Each guard door of a packing cell turns on two of these, one at the bottom and one at the top. Measured from the frame rail's face, a shim takes the first 2.5 mm at the bottom or 2 mm at the top, and the door's bronze bush begins at 45 mm; it has a 16 mm bore and is 26 mm long. An M12 screw comes out of the rail, reaching about 19 mm past the shim. If someone leans on a fully open door that rests against its post, the bush pushes sideways with about 940 N. The hall is wiped daily; 800 are needed a year.

The sideways push sets the sizes. At the pin's root it acts 13 mm away and bends a 15.8 mm pin with 12 N m, about 32 MPa. At the foot the moment has grown to 52 N m, so the body there is 25 mm across; even around the threaded hole it sees only about 36 MPa. That is low for 304, which also stands the cleaning.

The body is 42.5 mm long, which with the lower shim reaches the bush at 45. At the top the thinner shim leaves the door some end float, so one piece serves both places. The pin is 28 mm long, passes right through the bush and has 0.2 mm of play; a 1 mm chamfer helps the fitter to find the bore.

The foot is tapped M12, 24 mm deep, more than the screw reaches. Everything is round, so it is turned from bar.

CAD program (CadQuery, mm):

```python
"""Door pivot. z = 0 is its foot, which stands on the shim: 2.5 mm from the rail's face at the bottom of the door, 2 mm at the top."""

import cadquery as cq

PITCH = {3: 0.5, 4: 0.7, 5: 0.8, 6: 1.0, 8: 1.25, 10: 1.5, 12: 1.75, 16: 2.0}
TAP_DRILL = {3: 2.5, 4: 3.3, 5: 4.2, 6: 5.0, 8: 6.8, 10: 8.5, 12: 10.2, 16: 14.0}
CELL_TOP = 2100
FOOT_H = 100
TUBE = 100
BAR_D = 25
HINGE_BAR_L = 1706
PIN_D = 16
PIN_L = 28
DOOR_BUSH_T = 2
PIN_PLAY = 0.2
PIVOT_SHIMS = (2.5, 2)
PIVOT_THREAD_L = 24


def tap(body, size, depth):
    """A blind tapped hole in the foot, drilled two pitches deeper than its thread."""
    foot = body.faces("<Z").workplane(origin=(0, 0, 0))
    return foot.cboreHole(TAP_DRILL[size], size, depth, depth=depth + 2 * PITCH[size])


PIVOT_BODY_L = (CELL_TOP - FOOT_H) / 2 - TUBE - HINGE_BAR_L / 2 - DOOR_BUSH_T - PIVOT_SHIMS[0]

pivot = (
    cq.Workplane("XY")
    .circle(BAR_D / 2)
    .extrude(PIVOT_BODY_L)
    .faces(">Z")
    .workplane()
    .circle((PIN_D - PIN_PLAY) / 2)
    .extrude(PIN_L)
    .faces(">Z")
    .edges()
    .chamfer(1)
)
pivot = tap(pivot, 12, PIVOT_THREAD_L)

result = pivot
```
